- Covers the metal sill inside a delivery robot's lower doors, and leads spilt drinks back into a tray. Goods slide over it.
- Datum: the sill's back edge on the centre line; distances forward, in mm.
- The sill is flat and level, 224 wide. The tray's inner wall is 3.3 behind the datum, below the sill.
- Two 5 mm door bolts rise through the sill at ±47, 46 forward. Liquid must not follow them down to the electrics.
- A door plate sweeps 11 above the sill over the bolts.
- Plastic screw tabs stand at ±63 to ±77, from 53 forward.
- A curved foam door seal ends it in front, 71 forward at the centre and 65 at ±58.
- Wiped with household cleaners.
- 1,000 a year.

Liquid has one way to go if the mat has a rim on every side but the back. EPDM stands household cleaners, and compression moulding forms rim, slope, collars and their lips in one piece, parted just over the flat underside that is bonded to the sill.

The rim is 2 mm wide and 5 high. Inside it the floor falls backward by 1 degree and ends 1.3 mm thick. The open back edge overhangs the sill by 8 mm, so drips fall 4.7 mm inside the tray's wall and not between tray and sill.

Round each bolt stands a collar 9 mm high with a 7 mm bore, so a spill would have to rise over it. That still leaves 2 mm under the door plate. But a plain collar does not keep out a drink that lands on the bolt itself while the door is open: even a 6 mm bore leaves a gap of 0.5 mm round the bolt, and the drink runs down it to the electrics. So each bore has a lip 0.3 mm thick with a 4.6 mm hole, 7 mm above the sill, that wipes the bolt. The 7 mm bore makes the lip 1.2 mm wide, so that it bends with the bolt; in a 6 mm bore it would be 0.7 mm wide, and would sooner grip. Whether the bolt still shoots freely through it is to be tried. The mat is 220 mm wide at the back and steps in to 124 between the screw tabs. Its front follows the seal's curve.

The model, in build123d:

```python
"""Sill mat. The datum, the sill's back edge, lies at y = -138, and forward is -y; z = 0 is the sill's top."""

import math
from build123d import *

def pair(x, y):
    return [(x, y), (-x, y)]


LENGTH = 535
WIDTH = 450
CORNER_R, CORNER_X, CORNER_Y = 150, 67, 107
BAY_Y = -138
MAT_X, MAT_LIP, MAT_H, MAT_COLLAR = 110, 8, 5, (9.5, 9)
DOOR_INSET = 50
DOOR_BOLT = (47, -184)
DOOR_BOLT_D = 5
COLLAR_BORE = DOOR_BOLT_D + 2
WIPER_D, WIPER_Z, WIPER_T = DOOR_BOLT_D - 0.4, 7, 0.3  # the lip in each collar
SURROUND_SCREWS = pair(70, -196)
CUT = Mode.SUBTRACT
VIEWS = {"z": (Plane.XY, Vector(0, 0, 1)), "y": (Plane.XZ, Vector(0, 1, 0)), "x": (Plane.YZ, Vector(1, 0, 0))}
CENTRE = [(0, 0)]


def slope(degrees):
    return math.tan(math.radians(degrees))


def outline(*corners):
    """A face through corners (u, v) or (u, v, radius)."""
    points, stops = [Vector(c[0], c[1]) for c in corners], []
    for k, (corner, p) in enumerate(zip(corners, points)):
        if len(corner) < 3 or not corner[2]:
            stops.append([p])
            continue
        a, b = (points[k - 1] - p).normalized(), (points[(k + 1) % len(points)] - p).normalized()
        half, r = math.acos(a.dot(b)) / 2, corner[2]
        stops.append([p + a * (r / math.tan(half)), p + (a + b).normalized() * (r / math.sin(half) - r), p + b * (r / math.tan(half))])
    edges = []
    for here, after in zip(stops, stops[1:] + stops[:1]):
        if len(here) == 3:
            edges.append(Edge.make_three_point_arc(*here))
        if (after[0] - here[-1]).length > 1e-6:
            edges.append(Edge.make_line(here[-1], after[0]))
    face = Face(Wire(edges))
    return face if face.normal_at().Z > 0 else -face


def symmetric(*corners):
    """The outline through these corners and their mirror images."""
    return outline(*corners, *[(-c[0], *c[1:]) for c in corners[::-1]])


def circles(d, spots=CENTRE):
    return [Face(Wire.make_circle(d / 2, Plane((u, v, 0)))) for u, v in spots]


def seen(face, level, along):
    """A sketch laid square to that axis: (x, y) along z, (x, z) along y, (y, z) along x."""
    plane, way = VIEWS[along]
    return Pos(way * level) * (plane * face)


def bar(face, start, end, along="z"):
    return Solid.extrude(seen(face, start, along), VIEWS[along][1] * (end - start))


def pad(sketch, start, end, along="z", mode=Mode.ADD):
    """Extrudes one face or several between two levels."""
    faces = sketch if isinstance(sketch, list) else sketch.faces()
    extrude([seen(face, start, along) for face in faces], end - start, dir=VIEWS[along][1], mode=mode)


def rods(d, start, end, spots=CENTRE, along="z"):
    pad(circles(d, spots), start, end, along)


def holes(d, spots=CENTRE, start=-900, end=900, along="z"):
    pad(circles(d, spots), start, end, along, CUT)


def footprint():
    """The eight tangent arcs of the footprint: centre, radius, first and last angle."""
    a, b, reach = WIDTH / 2 - CORNER_R, LENGTH / 2 - CORNER_R, CORNER_X**2 + CORNER_Y**2
    side, end = (reach - a * a) / (2 * (a - CORNER_X)), (reach - b * b) / (2 * (b - CORNER_Y))
    u, v = math.degrees(math.atan2(CORNER_Y, CORNER_X + side)), math.degrees(math.atan2(CORNER_Y + end, CORNER_X))
    half = [(-side, 0, WIDTH / 2 + side, -u, u), (CORNER_X, CORNER_Y, CORNER_R, u, v),
            (0, -end, LENGTH / 2 + end, v, 180 - v), (-CORNER_X, CORNER_Y, CORNER_R, 180 - v, 180 - u)]
    return half + [(-x, -y, r, first + 180, last + 180) for x, y, r, first, last in half]


def plan(inset):
    return Face(Wire([Edge.make_circle(r - inset, Plane((x, y, 0)), first, last) for x, y, r, first, last in footprint()]))


def mat_outline(inset=0):
    """It clears the screw tabs and the door seal, and its open back edge overhangs the tray."""
    half, step, back = MAT_X - inset, SURROUND_SCREWS[0][1] + 6 + inset, BAY_Y + MAT_LIP + 2 * inset
    return (symmetric((half, back), (half, step, 4 - inset), (62 - inset, step, 2 + inset), (62 - inset, -LENGTH)) & plan(DOOR_INSET + 9 + inset)).face()


back = BAY_Y + MAT_LIP + 1
fall = outline((back, 1.3), (back, 2 * MAT_H), (back - 90, 2 * MAT_H), (back - 90, 1.3 + 90 * slope(1)))
with BuildPart() as mat:  # leads a spill past the bolts into the tray
    pad(mat_outline(), 0, MAT_H)
    add(bar(mat_outline(2), 0, MAT_H) & bar(fall, -WIDTH, WIDTH, "x"), mode=CUT)
    rods(MAT_COLLAR[0], 0, MAT_COLLAR[1], pair(*DOOR_BOLT))
    holes(COLLAR_BORE, pair(*DOOR_BOLT), end=WIPER_Z)
    holes(COLLAR_BORE, pair(*DOOR_BOLT), start=WIPER_Z + WIPER_T)
    holes(WIPER_D, pair(*DOOR_BOLT))  # the lip left between the bores wipes the bolt

result = mat.part
```
